This part receives a plug-in network module that is changed while mains equipment around it is live. It guides the module, stops it, earths it and keeps hands out of the rest. Datum: middle of the unit, front face, underside.

- Module body: x = 71 to 183.2, z = 1.36 to 43.25; screw heads on its back reach y = 51.4. A hard push should meet a backstop soon after that.
- Two M2.5 screws at x = 189.5, z = 9.5 and 35.5. Their sleeves end at y = 6 and set the module's depth.
- Guide pin, 3 mm, at x = 190, z = 29.
- Connector 19 × 10 at x = 165, z = 13.5, floating 0.8 each way; its socket comes from behind.
- An earthing spring strip needs a flat, conductive ceiling 2 above the module.
- Floor top at z = 1.21, powder coated, with holes for M3 screws from below at x = 62 and 192, y = 15 and 44.

Free room: x = 54 to 212, y = 1.21 (the back of the case's front wall) to 56. 3,000 a year.

Earthing through the ceiling rules out paint, so this is galvanised DX51D sheet, 1.21 thick, punched and folded. The bay's own path to earth is through its feet, which four screws press onto the floor. On powder coat that path wouldn't be sure, as the heads of the floor screws bear on the coat too. So the case's designer is asked to mask the floor from the coat under both feet, at x = 55 to 71 and 183 to 199, y = 9 to 50; then zinc meets bare steel there. As drawn, the floor is coated and the bay has no sure path to earth, so the case mustn't be made before its drawing shows the mask.

The roof's underside is at z = 45.25, 2 above the module. The walls leave 0.5 play on the left and 0.3 on the right. The back's inner face is at y = 51.9, about 0.5 behind the screw heads, so it shares a hard push before the module's face bends far. Its window is 22.6 × 13.6: the connector, its float and 1 mm all round.

On the right, a flange turns outward with its front face at y = 6, where the sleeves land. It has two M2.5 threads and a 3.4 hole for the guide pin. Feet 14.6 wide over the bend turn outward on both sides and carry the M3 threads. Bare sheet would hold fewer than three turns, so all threads are in drawn collars, 2.2 to 2.3 deep.

The model, in CadQuery:

```python
"""Module bay."""

import cadquery as cq

T = 1.21
R = 1.2
SEAM, RELIEF, LIP = 0.3, 3.4, 14
INSET = 8.5
COLLAR_H = {2.5: 1.0, 3: 1.1, 4: 1.3}
MODULE_X = 131
MODULE_Z = 22.5
FACE_H = 41.5
CAPTIVES = [(58.5, 13), (58.5, -13)]
SLEEVE_L = 6
GUIDE_AT = (59, 6.5)
GUIDE_D = 3
SHELL_X = (-60, 52.2)
PLUG_AT = (34, -9)
PLUG = (19, 10)
PLUG_FLOAT = 0.8
BAY_PLAY = (0.5, 0.3)
STRIP_GAP = 2
BAY_X = (MODULE_X + SHELL_X[0] - BAY_PLAY[0], MODULE_X + SHELL_X[1] + BAY_PLAY[1])
BAY_H, BAY_D = MODULE_Z + FACE_H / 2 + STRIP_GAP + T, 50.5  # its back, 0.5 behind the module's screw heads, shares a hard push
BAY_SCREWS = [(x, y) for x in (BAY_X[0] - INSET, BAY_X[1] + INSET) for y in (15, 44)]


def block(xs, ys, zs):
    """A box between three pairs of coordinates."""
    (x0, x1), (y0, y1), (z0, z1) = xs, ys, zs
    return cq.Workplane(origin=(x0, y0, z0)).box(x1 - x0, y1 - y0, z1 - z0, centered=False)


def folded(outer, inner, bends):
    """Bent sheet between an outer and an inner block, rounded at the selected edges."""
    return block(*outer).edges(bends).fillet(R + T).cut(block(*inner).edges(bends).fillet(R))


x0, x1 = BAY_X[0] - T / 2, BAY_X[1] + T / 2
back = BAY_D + 2

ys, low = (T, BAY_D - 1), T + RELIEF
bay = folded(
    ((BAY_X[0] - T, BAY_X[1] + T), ys, (low, BAY_H)),
    (BAY_X, ys, (low, BAY_H - T)),
    "|Y and >Z",
)

# feet; they earth the bay only if the floor under them is masked from the powder coat
ys = (SLEEVE_L + RELIEF, BAY_D - 1)
bay = bay.union(folded(
    ((x0 - LIP, BAY_X[0]), ys, (T, LIP)),
    ((x0 - LIP, BAY_X[0] - T), ys, (2 * T, LIP)),
    "|Y and >X and <Z",
))
bay = bay.union(folded(
    ((BAY_X[1], x1 + LIP), ys, (T, LIP)),
    ((BAY_X[1] + T, x1 + LIP), ys, (2 * T, LIP)),
    "|Y and <X and <Z",
))
bay = bay.cut(block((x1 - RELIEF, x1 + T), (0, SLEEVE_L + RELIEF), (0, BAY_H)))

# flange for the module's screws
zs = (T + RELIEF, BAY_H - RELIEF - 1)
bay = bay.union(folded(
    ((BAY_X[1], x1 + 13), (SLEEVE_L, LIP), zs),
    ((BAY_X[1] + T, x1 + 13), (SLEEVE_L + T, LIP), zs),
    "|Z and <X and <Y",
))

# back, with the opening for the plug
xs = (x0 + RELIEF, x1 - RELIEF)
bay = bay.union(folded(
    (xs, (BAY_D - LIP, back + T / 2), (T + SEAM, BAY_H)),
    (xs, (BAY_D - LIP, back - T / 2), (T + SEAM, BAY_H - T)),
    "|X and >Y and >Z",
))
width, height = (size + 2 * PLUG_FLOAT + 2 for size in PLUG)
bay = bay.cut(
    cq.Workplane(origin=(MODULE_X + PLUG_AT[0], back, MODULE_Z + PLUG_AT[1])).box(width, T, height)
)

# tapped collars in the feet
feet = cq.Workplane("XY", origin=(0, 0, T)).pushPoints(BAY_SCREWS)
bay = bay.union(feet.circle((3 + T) / 2).extrude(T + COLLAR_H[3]))
bay = bay.cut(feet.circle(3 / 2).extrude(T + COLLAR_H[3]))

# guide hole and tapped collars in the flange
flange = cq.Workplane("XZ", origin=(MODULE_X, SLEEVE_L, MODULE_Z))
bay = bay.cut(flange.pushPoints([GUIDE_AT]).circle((GUIDE_D + 0.4) / 2).extrude(-T))
captives = flange.pushPoints(CAPTIVES)
bay = bay.union(captives.circle((2.5 + T) / 2).extrude(-(T + COLLAR_H[2.5])))

result = bay.cut(captives.circle(2.5 / 2).extrude(-(T + COLLAR_H[2.5])))
```
